Please design the cover for the open end of a robot joint's cast barrel. Two joints use it, so 800 a year.

Datum: barrel axis, with z = 0 at the widest circle. The barrel's skin has a radius of 79 mm at z = 0, 76 at 65 and 69 at 95. It is cut by a plane that crosses the axis at z = 61 and slants 28°, high toward the arm's branch. A foam gasket, 1 mm high when fitted, lies on the cut.

The barrel has four sunk Ø2.4 screw holes 7 mm below the cut, at ±77° (z = 63) and ±137° (z = 23) from the branch. Inside each is a flat 5 mm wide, 3.8 mm under the skin.

A Ø90 circuit board tops out at z = 83 in one joint and z = 97 in the other, with wires looping 30 mm above it. The cover comes off to reach an emergency brake lever. White, IP54, and people may bump into it.

The cover carries the barrel's curve on to a closed dome, so I mould it: a 3 mm PC-ABS shell, tough in a knock and white right through.

The dome ends at z = 133. Its inside reaches z = 130, which clears the highest wire loops at 127. The crown is stepped, and a shallow tongue marks the side away from the branch.

The edge follows the slanted cut, set back by the gasket's 1 mm. Four tabs, webbed to the wall, reach down behind the barrel's screw holes. Thread-forming screws pull them against the flats, so the screws sit in the casting and the dome stays free of them. It won't be quite smooth: the tabs are 4 to 6 mm thick where they join the 3 mm wall, and will leave sink marks on the outside. The mould needs a light texture to make these less plain. The tabs taper and have pointed tips, so all four find their places when the cover is pushed on blind.

Their Ø1.7 pilot holes run sideways to the mould's opening. I drill them in a jig rather than pay for four side cores.

CAD program (build123d, mm):

```python
"""Base cap."""

import math
from dataclasses import dataclass, replace
from functools import cache
from build123d import *

SQUEEZED = 1


@dataclass(frozen=True)
class Dome:
    """The rear of a barrel, from its belly on. The cap is what lies behind the slanted seam."""
    rows: tuple  # (z, radius)
    crown: float
    top: float
    seam: float
    slant: float = 28


BASE_DOME = Dome(((0, 79), (65, 76), (95, 69), (117, 58)), crown=16, top=43, seam=61)
WRIST_DOME = Dome(((0, 51), (55, 48), (83, 42), (97, 36)), crown=14, top=24, seam=44)
HEAD_DOME = replace(WRIST_DOME, crown=21, top=27)
CAP_WALL = 3
CROWN_STEP = 1.5
TONGUE_DEPTH = 1
CAP_SCREWS = (77, 137, -137, -77)
CAP_SCREW_DROP = 7
CAP_SCREW_PILOT = 1.7
TAB, TAB_INSET, TAB_TAIL, TAB_TIP = 5, 3.8, 4, 1.5
KEYPAD, KEYPAD_SINK, KEYPAD_HOLE = 42, 1, 11


def polar(radius, angle):
    return radius * math.cos(math.radians(angle)), radius * math.sin(math.radians(angle))


def radial(angle, radius, z):
    """The plane that looks outward from the z axis."""
    return Plane((*polar(radius, angle), z), x_dir=(0, 0, 1), z_dir=(*polar(1, angle), 0))


def circles(points, diameter, plane):
    with BuildSketch(plane) as sketch:
        with Locations(*points):
            Circle(diameter / 2)
    return sketch.sketch


def drill(points, diameter, z0, z1, plane=Plane.XY):
    extrude(circles(points, diameter, plane.offset(z0)), z1 - z0, dir=plane.z_dir, mode=Mode.SUBTRACT)


CENTRE = [(0, 0)]


def contour(rows, inset, lift=0):
    """The curve from a barrel's belly through (z, radius) rows, moved into the metal by inset."""
    way = math.copysign(1, rows[1][0] - rows[0][0])
    points = [Vector(r, 0, z + lift) for z, r in rows]
    chords = [(b - a).normalized() for a, b in zip(points, points[1:])]
    curve = Edge.make_spline(points, [Vector(0, 0, way), (chords[-1] * 3 - chords[-2]).normalized()])
    if not inset:
        return curve
    steps = [k / 10 for k in range(11)]
    return Edge.make_spline([curve @ t + (curve % t).cross(Vector(0, way, 0)) * inset for t in steps], [curve % 0, curve % 1])


def dome_radius(dome, z):
    curve = contour(dome.rows, 0)
    return round(min((curve @ (k / 400) for k in range(401)), key=lambda p: abs(p.Z - z)).X, 1)


def seam_plane(dome, belly=0):
    slant = math.radians(dome.slant)
    return Plane((0, 0, belly + dome.seam), x_dir=(math.cos(slant), 0, math.sin(slant)), z_dir=(-math.sin(slant), 0, math.cos(slant)))


@cache
def cap_screw_places(dome):
    """Angle, radius and height behind the belly at which each cap screw enters the skin."""
    places = []
    for angle in CAP_SCREWS:
        z = round(dome.seam + polar(dome.rows[0][1], angle)[0] * math.tan(math.radians(dome.slant)) - CAP_SCREW_DROP)
        places.append((angle, dome_radius(dome, z), z))
    return places


@cache
def cap_body(dome, inset=0):
    """Dome and crown as one body of revolution, from the belly on."""
    curve = contour(dome.rows, inset)
    (z, radius), height = dome.rows[-1], dome.rows[-1][0] + dome.crown - inset
    step = [] if inset else [(radius - CROWN_STEP - 0.5, 0, z + 0.8)]
    with BuildPart() as body:
        revolve(Face(Wire([curve, *Wire.make_polygon([curve @ 1, *step, (dome.top - inset * 0.6, 0, height), (0, 0, height), (0, 0, 0), curve @ 0], close=False).edges()])), Axis.Z)
        fillet(body.edges().filter_by(GeomType.CIRCLE).sort_by(Axis.Z)[-1], 6 - inset)
    return body.part


@cache
def cap_skin(dome):
    """The outside of a cap, with the shallow tongue on the side away from the branch."""
    length, radius = dome.rows[-1][0], dome.rows[0][1]
    floor = contour(dome.rows, TONGUE_DEPTH)
    with BuildPart() as tongue:
        with BuildSketch(Plane.YZ) as shape:
            Polygon((-0.17 * radius, 0.45 * length), (0.17 * radius, 0.45 * length), (0.33 * radius, length + 2), (-0.33 * radius, length + 2), align=None)
            fillet(shape.vertices().group_by(Axis.Y)[0], 0.1 * radius)
        extrude(amount=-radius - 2)
        end = floor @ 1
        revolve(Face(Wire([floor, *Wire.make_polygon([end, (end.X - 0.5, 0, length + 3), (0, 0, length + 3), (0, 0, 0), floor @ 0], close=False).edges()])), Axis.Z, mode=Mode.SUBTRACT)
    with BuildPart() as skin:
        add(cap_body(dome))
        add(tongue.part, mode=Mode.SUBTRACT)
        if dome is HEAD_DOME:
            drill(CENTRE, KEYPAD + 0.4, length + dome.crown, length + dome.crown - KEYPAD_SINK)
    return skin.part


@cache
def cap_tabs(dome):
    """Four tapered tabs with pointed tips, webbed to the wall, that reach down into the housing."""
    with BuildPart() as tabs:
        for angle, radius, z in cap_screw_places(dome):
            with BuildSketch(Plane.XY.offset(z)):
                with Locations(Rot(0, 0, angle) * Pos(radius - TAB_INSET, 0)):
                    Rectangle(3, TAB - 1.2)
            extrude(amount=30, taper=-0.6)
        split(bisect_by=seam_plane(dome).offset(SQUEEZED), keep=Keep.TOP)
        for angle, radius, z in cap_screw_places(dome):
            with BuildSketch(Plane.XY.offset(z - TAB_TAIL)):
                with Locations(Rot(0, 0, angle) * Pos(radius - TAB_INSET - TAB / 2, 0)):
                    Rectangle(TAB - 0.4, TAB - 0.6)
            extrude(amount=dome.rows[-1][0] - z, taper=-0.6)
            chamfer(tabs.faces().sort_by_distance((*polar(radius - TAB_INSET - TAB / 2, angle), z - TAB_TAIL))[0].edges(), TAB_TIP)
        add(cap_body(dome, CAP_WALL / 2), mode=Mode.INTERSECT)
    return tabs.part


@cache
def make_cap(dome):
    with BuildPart() as cap:
        add(cap_skin(dome))
        add(cap_body(dome, CAP_WALL), mode=Mode.SUBTRACT)
        split(bisect_by=seam_plane(dome).offset(SQUEEZED), keep=Keep.TOP)
        add(cap_tabs(dome))
        for angle, radius, z in cap_screw_places(dome):
            drill(CENTRE, CAP_SCREW_PILOT, 0, -TAB_INSET - TAB - 1, radial(angle, radius, z))
        if dome is HEAD_DOME:
            drill(CENTRE, KEYPAD_HOLE, dome.rows[-1][0], dome.rows[-1][0] + dome.crown)
    return cap.part


result = make_cap(BASE_DOME)
```
